Where a drone's landing skids touch the ground, something soft has to take the first shock and keep the tube off stones. Each skid is an 18 mm tube whose end carries a 3 mm thick rubber plug flange of the same diameter; measured inward from the tube's end, the next fitting, 23 mm across, begins at 169 mm. One end bears 42 N at rest and 127 N in a 3 g landing. The piece is worn by gravel, gets wet, and should be replaceable by hand without tools. Supply 400 a year, four to an aircraft.

A plain foam tube does the job and costs little to replace. It is cut to length from extruded tube, with no other work.

The bore is 17.4 mm on an 18 mm skid. That 0.6 mm of stretch holds it by friction, so it is pushed on and pulled off by hand.

Length and wall follow from the load. Over the tube's 18 mm width and 98 mm length, 127 N presses the foam with 127 / 1,764 = 0.07 MPa, and standing weight with 0.024 MPa. A much shorter sleeve would be squeezed flat sooner. The 34 mm outside diameter puts about 8 mm of foam under the tube, as travel for the shock and as stock to wear. Only (34 - 23) / 2 = 5.5 mm of it is free travel on level ground, since the 23 mm fitting then touches down, and wear takes from that.

At 98 mm it stays well clear of the fitting 169 mm in. How far this foam yields in a hard landing is to be tested.

The part in build123d (millimetres):

```python
"""Skid sleeve, along Z about its own middle. On the skid its outer end is flush with the plug's flange, 3 mm beyond the tube's end."""

from build123d import *

SKID_D = 18
SLEEVE_D = 34
SLEEVE_L = 98
SLEEVE_WALL = (SLEEVE_D - SKID_D + 0.6) / 2


def outline(points, plane=Plane.XY, corner=0):
    with BuildSketch(plane) as sketch:
        Polygon(*points, align=None)
        if corner:
            fillet(sketch.vertices(), corner)
    return sketch.sketch


def half_section(outside, inside=None, plane=Plane.ZX):
    """A turned piece's half section, about Z, or about X on Plane.XY."""
    inside = inside or [(outside[0][0], 0), (outside[-1][0], 0)]
    return outline(inside + outside[::-1], plane)


def ring_section(start, end, inner, outer, plane=Plane.ZX):
    return half_section([(start, outer), (end, outer)], [(start, inner), (end, inner)], plane)


d = SLEEVE_D
wall = SLEEVE_WALL
length = SLEEVE_L

with BuildPart() as piece:
    revolve(ring_section(-length / 2, length / 2, d / 2 - wall, d / 2), Axis.Z)

result = piece.part
```
